Two joints of a small robot arm are driven by standard hobby servos. This piece joins the servo's shaft to the link. Datum: the link's face, square to the shaft.

- Shaft: spline 5.9 mm, 25 teeth, 3.8 mm long, with an M3 thread in its end. The spline starts at a collar 6.3 mm below the datum.
- Links: 2.0 or 2.2 mm thick, the narrower one 20 mm wide. Each has an 8 mm eye on the axis and four 2.2 mm holes on a 15 mm circle, for flanged screws 2 × 6.
- Each link also has a groove 0.8 mm deep. It starts 8 mm wide at the eye and runs out over one of the holes, its flanks opening at 5° each.
- Torque 0.9 N m at stall; tipping 0.35 N m.
- No free play between shaft and link.
- 10,000 a year.

Screws in 2.2 mm holes could let the link slip 0.8° each way, so the torque goes through shape instead. A wedge 0.8 mm high on the face sits in the link's groove and eye, centres the link and leaves the screws only to clamp. It is a push fit, size on size like the socket, because the need is for no free play. With a wedge just 0.05 mm narrower than the groove, the link would shift and turn once the clamped faces slip, until the flanks bear at opposite ends, 8.7 mm apart, and 0.05 mm over that length is 0.33° each way.

Below the face, a splined socket takes 3.6 mm of the shaft, size on size; past the lead-in, full teeth grip 3.3 mm of it. At stall the teeth carry 0.9 N m / 2.8 mm = 320 N over 25 × 0.3 × 3.3 = 25 mm², or 13 MPa. Acetal takes that and moulds the fine teeth well.

The disc is 20 mm across, like the narrower link, and 2.5 mm thick. Four bosses reach 4.2 mm deep, because a 6 mm screw passes a 2.0 mm wall and bites 4.0. Ribs tie them to the hub, which keeps the flange thin. The M3 screw's head is sunk 0.9 mm, and the hub stops 0.2 mm above the collar.

CAD program (build123d, mm):

```python
"""Large horn. Fits the 25-tooth spline of a standard servo, 3.8 long, and its M3 screw."""

import math
from build123d import *

DRAFT = 0.5
ROOT_R = 0.5
LEAD_IN = 0.3
M3_CLEAR = 3.2
BIG_COLLAR_Z, BIG_SPLINE, BIG_TEETH, BIG_SPLINE_Z, BIG_HORN_Z = 13.2, 5.9, 25, 17, 19.5
TOOTH_H = 0.3
EYE_HOLE, EYE_PCD = 8, 15
HORN_D = 20
HORN_T = 2.5
HORN_WEB = 1.6
HUB_GAP = 0.2
KEY_H, KEY_TAPER, KEY_PLAY = 0.8, 5, 0  # the wedge on each disc's face that centres and drives its link; a push fit, size on size
SMALL_PILOT = 1.6
DISC_BOSS_D, DISC_BOSS_DEPTH, DISC_RIB = 4.6, 4.2, 2.6
LINK_W = 20
UP, DOWN = (Align.CENTER, Align.CENTER, Align.MIN), (Align.CENTER, Align.CENTER, Align.MAX)


def lean(depth, angle=DRAFT):
    """How far a drafted face leans over that depth."""
    return depth * math.tan(math.radians(angle))


def roots(part, z):
    """The edges where bosses stand on the flat face at that height."""
    floors = part.faces().filter_by(Plane.XY).filter_by_position(Axis.Z, z - 0.01, z + 0.01)
    return [edge for floor in floors for wire in floor.inner_wires() for edge in wire.edges()]


def key(play=0, angle=0, reach=LINK_W):
    """A disc's key, or the groove for it: round about the axis like the eye, and widening outward at that angle."""
    r, flank = (EYE_HOLE - play) / 2, math.radians(KEY_TAPER)
    root = (-r * math.sin(flank), r * math.cos(flank))
    mouth = (reach, root[1] + lean(reach - root[0], KEY_TAPER))
    with BuildSketch(mode=Mode.PRIVATE) as wedge:
        with BuildLine():
            Polyline((root[0], -root[1]), (mouth[0], -mouth[1]), mouth, root)
            ThreePointArc(root, (-r, 0), (root[0], -root[1]))
        make_face()
    return wedge.sketch.rotate(Axis.Z, angle)


def spline(d, teeth):
    """The section of a servo's spline."""
    with BuildSketch(mode=Mode.PRIVATE) as section:
        Polygon(*[Vector(d / 2 - TOOTH_H * (k % 2), 0).rotate(Axis.Z, 180 * k / teeth) for k in range(2 * teeth)], align=None)
    return section.sketch


def screw_bosses(hub_d):
    """Four bosses, tied to the hub, that take the whole length of the horn screws."""
    with BuildSketch(mode=Mode.PRIVATE) as bosses:
        with PolarLocations(EYE_PCD / 2, 4):
            Circle(DISC_BOSS_D / 2)
            Rectangle((EYE_PCD - hub_d) / 2 + 0.6, DISC_RIB, align=(Align.MAX, Align.CENTER))
    return bosses.sketch


def disc_key(d):
    """The key on the face of a disc of that diameter, with a lead-in all round."""
    outline = key(KEY_PLAY)
    with BuildPart(mode=Mode.PRIVATE) as wedge:
        with BuildSketch():
            add(outline)
            Circle(d / 2 - LEAD_IN - 0.1, mode=Mode.INTERSECT)
        extrude(amount=KEY_H)
        chamfer(wedge.edges().group_by(Axis.Z)[-1], 0.15)
    return wedge.part


HORN_SINK = BIG_HORN_Z - BIG_SPLINE_Z - HORN_WEB
d = HORN_D
thickness = HORN_T
hub_d = 9.6
height = BIG_HORN_Z - BIG_COLLAR_Z - HUB_GAP
spline_d = BIG_SPLINE
teeth = BIG_TEETH
screw_hole = M3_CLEAR
sink_d = 6
sink = HORN_SINK

socket, bosses, wedge = spline(spline_d, teeth), screw_bosses(hub_d), disc_key(d)
with BuildPart() as disc:
    Cylinder(d / 2, thickness, align=DOWN)
    with BuildSketch(Plane.XY.offset(-thickness)):
        Circle(hub_d / 2)
    extrude(amount=thickness - height, taper=2)
    fillet(roots(disc.part, -thickness), ROOT_R)
    with BuildSketch(Plane.XY.offset(-thickness)):
        add(bosses)
    extrude(amount=thickness - DISC_BOSS_DEPTH, taper=3)
    chamfer(disc.edges().filter_by(GeomType.CIRCLE).group_by(Axis.Z)[-1], LEAD_IN)
    add(wedge)
    with BuildSketch(Plane.XY.offset(-height)):  # a push fit, size on size
        add(socket)
    extrude(amount=height - sink - HORN_WEB, mode=Mode.SUBTRACT)
    with Locations((0, 0, -height)):  # lead-in
        Cone(spline_d / 2 + 0.1, spline_d / 2 - 0.4, 0.4, align=UP, mode=Mode.SUBTRACT)
    with Locations((0, 0, KEY_H)):
        CounterBoreHole(screw_hole / 2, sink_d / 2, sink + KEY_H, height)
    with BuildSketch(Plane.XY.offset(KEY_H)):
        with PolarLocations(EYE_PCD / 2, 4):
            Circle(SMALL_PILOT / 2 + 0.03)
    extrude(amount=-height - KEY_H, taper=DRAFT, mode=Mode.SUBTRACT)

result = disc.part
```
